- Hinge for three joints of a breaker: toggle to main-shaft lever, toggle to cam roller, and racking link to racking lever. One part should serve all three.
- Datum: each joint's middle plane. In every joint the outer links are 4 mm thick and measure 30 mm over their outer faces. Inside them lie levers or links 5 mm thick and, in the first two joints, a 10 mm wide link or roller.
- Eyes: 10 mm in the moving links, 10.15 mm in the welded levers.
- The first joint is closed inside the finished mechanism, through an opening 18 mm wide in the frame beside it. It must come apart again for service.
- Load: the roller presses on the middle with about 2.9 kN in a short circuit, an estimate; the outer links hold against it.
- 10,000 operations, greased, unsealed.
- 4,500 a year.

All three joints are 30 mm wide with 10 mm eyes, so one headed pin does for them. It is turned from bar and zinc-plated.

The shank is 9.9 mm, which leaves 0.1 mm to turn in the links. It is 30.2 mm long under the head, so the stack has 0.2 mm of side play and can't be pinched. Beyond that a groove 8 mm in diameter and 1.05 mm wide takes a standard 1 mm clip, with 2 mm of shank behind it. A clip pushes on from the side and comes off again, which a riveted end would not.

The head is 14 mm across and 2 mm thick. It covers the eye and still passes the 18 mm opening with 2 mm all round.

The roller joint bends the pin most: 1450 N x 10.5 mm / 95 mm³ = 160 N/mm². Mild steel yields at 235, a thin margin for repeated shocks, so the bar is 42CrMo4, bought quenched and tempered.

CAD program (build123d, mm):

```python
"""Toggle pin, along z. z = 0 is the underside of its head, which lies 15 mm from the joint's middle plane; the shank points to +z."""

from build123d import *

O = (0, 0)
PLAY = 0.1  # a running pin is this much under its hole


def discs(diameter, *centres):
    with BuildSketch() as sketch, Locations(*(centres or [O])):
        Circle(diameter / 2)
    return sketch.sketch


def prism(sketch, start, end, axis="z", draft=0):
    """The sketch drawn out along an axis, narrowing toward its end. It lies in (y, z), (x, z) or (x, y)."""
    plane, sense = {"x": (Plane.YZ, 1), "y": (Plane.XZ, -1), "z": (Plane.XY, 1)}[axis]
    solid = extrude(sketch, amount=abs(end - start), dir=(0, 0, 1), taper=draft, clean=False, mode=Mode.PRIVATE)
    if sense * (end - start) < 0:
        solid = solid.mirror(Plane.XY)
    return solid.move(plane.offset(sense * start).location)


def pad(sketch, start, end, axis="z", draft=0):
    add(prism(sketch, start, end, axis, draft))


def spindle(start, *steps, lead_in=0.4):
    """A turned piece along z from start, in steps of (diameter, length), with both ends chamfered."""
    with BuildPart() as part:
        for diameter, length in steps:
            pad(discs(diameter), start, start + length)
            start += length
        rims = part.edges().filter_by(GeomType.CIRCLE).sort_by(Axis.Z)
        chamfer([rims[0], rims[-1]], lead_in)
    return part.part


TOGGLE_GRIP = 30.2
grip = TOGGLE_GRIP

result = spindle(-2, (14, 2), (10 - PLAY, grip), (8, 1.05), (10 - PLAY, 2))
```
